- First driven gear in the reduction beside each wheel of a pipe crawler; 240 a year.
- Datum: the shoulder on its shaft, outward positive.
- Shaft: hardened steel, seat 10.03 mm across from 0 to 5. The gear must turn with it and never work loose.
- Driving pinion: 18 teeth, module 1, shifted out by 0.2, face 0 to 5, axis 20 mm away.
- Torque: 1.8 N m at worst, when one road wheel takes the whole drive of its side. Speed about 350 rpm, both ways.
- Room: 12.3 mm radius about the shaft; a wall at 5.5.
- Sealed, greased housing that is seldom opened.

Centres of 20 mm and 18 teeth at module 1 leave 22 teeth for this gear. They are shifted in by 0.2 to suit the pinion, and the tip circle of 23.6 mm clears the housing by 0.5 mm all round.

At 1.8 N m the teeth carry 1.8 / 0.011 = 164 N. Over 5 mm of face, with a form factor of 0.33, that is about 100 MPa, easy for 16MnCr5. I choose it for wear: the case-hardened flanks run both ways in a box that stays shut.

A key would cut into a ring only 4.5 mm thick. The bore is a plain 10 mm instead, 0.03 mm under the seat. At a friction of 0.1 that press fit holds some eight times the torque.

The blank is turned flat on both sides, with no hub, and hobbed. A 0.3 mm chamfer on the inner end of the bore starts it on the seat.

The model, in CadQuery:

```python
"""Lay wheel. The shoulder on its shaft lies at z = 45, and z points outward."""

import math
import cadquery as cq

LEAD_IN = 0.3
MODULE = 1
BACKLASH = 0.08
LAY_WHEEL_TEETH = 22
INPUT_SHIFT = 0.2
OUTER_GEARS = (45, 50)
LAY_SEAT = 10


def polar(radius, angle):
    return radius * math.cos(math.radians(angle)), radius * math.sin(math.radians(angle))


def tip_radius(teeth, module=MODULE, shift=0.0):
    return module * (teeth / 2 + 1 + shift)


def cut_teeth(body, teeth, z0, z1, module=MODULE, shift=0.0, backlash=BACKLASH):
    """Cuts the gaps of a 20 degree involute spur gear; a tooth stands on +X."""
    pressure = math.radians(20)
    pitch_r = module * teeth / 2
    base, root, tip = pitch_r * math.cos(pressure), pitch_r - module * (1.25 - shift), tip_radius(teeth, module, shift) + 0.05
    thickness = module * (math.pi / 2 + 2 * shift * math.tan(pressure)) - backlash

    def flank(r, side):
        roll = math.acos(min(base / r, 1))
        half = thickness / 2 / pitch_r + math.tan(pressure) - pressure - math.tan(roll) + roll
        return polar(r, side * (180 / teeth - math.degrees(half)))

    start = max(base, root + 0.1 * module)
    middle = 0.6 * start + 0.4 * tip
    gap = (
        cq.Workplane("XY", origin=(0, 0, z0))
        .moveTo(*flank(root, -1))
        .lineTo(*flank(start, -1))
        .threePointArc(flank(middle, -1), flank(tip, -1))
        .threePointArc((tip + 0.2, 0), flank(tip, 1))
        .threePointArc(flank(middle, 1), flank(start, 1))
        .lineTo(*flank(root, 1))
        .close()
        .extrude(z1 - z0)
        .val()
    )
    gaps = cq.Workplane("XY").polarArray(0, 180 / teeth, 360, teeth).eachpoint(lambda loc: gap.moved(loc))
    return body.cut(gaps)


tip, bore, (z0, z1) = tip_radius(LAY_WHEEL_TEETH, shift=-INPUT_SHIFT), LAY_SEAT / 2, OUTER_GEARS
blank = (
    cq.Workplane("XY", origin=(0, 0, z0))
    .circle(tip)
    .circle(bore)
    .extrude(z1 - z0)
    .faces("<Z")
    .edges(cq.selectors.RadiusNthSelector(0))
    .chamfer(LEAD_IN)
)

result = cut_teeth(blank, LAY_WHEEL_TEETH, z0, z1, shift=-INPUT_SHIFT)
```
